For a toy car's motor we need the small gear that turns the axle gear at 3.5 to 4 turns for one. The motor shaft is plain, 2 mm across, and stands 10 mm out of the motor's face. Measured from that face, the axle gear's 1.5 mm wide teeth are centred at 6.35 mm and wander up to 0.7 mm either way, with all slack counted. That gear has 56 teeth of module 0.5 and 20 degrees, is 29 mm over the tips and 26.2 mm across the roots, and is thinned by 0.16 mm. Centres are nominally 17.8 mm but move between 17.45 and 18.1 as the car flexes. Stall torque is 1.6 N mm. It is pushed on by hand, runs dry, and 50,000 are used each year.

With 56 teeth opposite and 17.8 mm centres, 15 teeth fit, for a ratio of 3.73. Acetal is moulded to shape and needs no oil.

The moving centres shape the teeth. Their tips stand 1.15 modules above the pitch circle, so at 18.1 mm they still overlap the gear's by 0.72 mm. The roots lie at 2.85 mm radius, and at 17.45 mm the gear's tips come to 2.95. The pinion's long tips then clear the gear's roots by only 0.025 mm, so they need that gear's deep roots. Thinning by 0.08 mm adds to the gear's own backlash.

It is 5 mm long and fills the outer half of the shaft, so at worst all but 0.1 mm of the gear's width stays in mesh. The tight part of the bore, 1.95 mm for 1.2 mm, sits near the shaft's end, clear of the teeth in mesh, so its swelling does not reach them. The rest is a 2.02 mm guide. The estimated grip is 60 N mm, against 1.6 at stall.

CAD program (FreeCAD, mm):

```python
"""Pinion. z = 0 is its inner end, 5 mm out from the motor's face; +Z runs toward the shaft's end."""

import FreeCAD as App
import Part
from FreeCAD import Vector
from math import acos, cos, degrees, pi, radians, sin, tan

PRESS_BORE, GUIDE_BORE = 1.95, 2.02  # on a plain 2 mm shaft: a guide starts each piece square, then a short land grips
GEAR_LAND = 1.2
LEAD_IN = 0.3
MODULE, PRESSURE_ANGLE = 0.5, 20
PINION_THINNING = 0.08
PINION_ADDENDUM, DEDENDUM = 1.15, 1.8  # in modules
PINION_TEETH, PINION_W = 15, 5


def polar(r, angle):
    return Vector(r * cos(radians(angle)), r * sin(radians(angle)), 0)


def bore_face(length, land):
    """Half section of a pressed bore. From z = 0, where the shaft enters: lead-in, guide, land."""
    r, guide, end = PRESS_BORE / 2, GUIDE_BORE / 2, length - LEAD_IN
    points = [(0, 0), (guide + LEAD_IN, 0), (guide, LEAD_IN), (guide, end - land - LEAD_IN), (r, end - land), (r, end), (r + LEAD_IN, length), (0, length), (0, 0)]
    return Part.Face(Part.makePolygon([Vector(x, 0, z) for x, z in points]))


def gear_face(teeth, thinning, addendum):
    """Involute teeth, the first on +X; each flank is an arc through three points of the involute."""
    pitch_r = MODULE * teeth / 2
    base_r, tip_r, root_r = pitch_r * cos(radians(PRESSURE_ANGLE)), pitch_r + addendum * MODULE, pitch_r - DEDENDUM * MODULE

    def half(r):
        here, there = acos(base_r / r), radians(PRESSURE_ANGLE)
        return degrees((pi * MODULE / 2 - thinning) / (2 * pitch_r) + tan(there) - there - tan(here) + here)

    edges = []
    for i in range(teeth):
        a, b = 360 * i / teeth, 360 * (i + 1) / teeth
        low = [polar(r, a - half(r)) for r in (base_r, pitch_r, tip_r)]
        high = [polar(r, a + half(r)) for r in (tip_r, pitch_r, base_r)]
        root_low, root_high = polar(root_r, a - half(base_r)), polar(root_r, a + half(base_r))
        edges += [
            Part.LineSegment(root_low, low[0]).toShape(),
            Part.Arc(*low).toShape(),
            Part.Arc(low[-1], polar(tip_r, a), high[0]).toShape(),
            Part.Arc(*high).toShape(),
            Part.LineSegment(high[-1], root_high).toShape(),
            Part.Arc(root_high, polar(root_r, (a + b) / 2), polar(root_r, b - half(base_r))).toShape(),
        ]
    return Part.Face(Part.Wire(edges))


pinion = gear_face(PINION_TEETH, PINION_THINNING, PINION_ADDENDUM).extrude(Vector(0, 0, PINION_W))
bore = bore_face(PINION_W, GEAR_LAND).revolve(Vector(0, 0, 0), Vector(0, 0, 1), 360)

result = pinion.cut(bore)
Part.show(result)
```
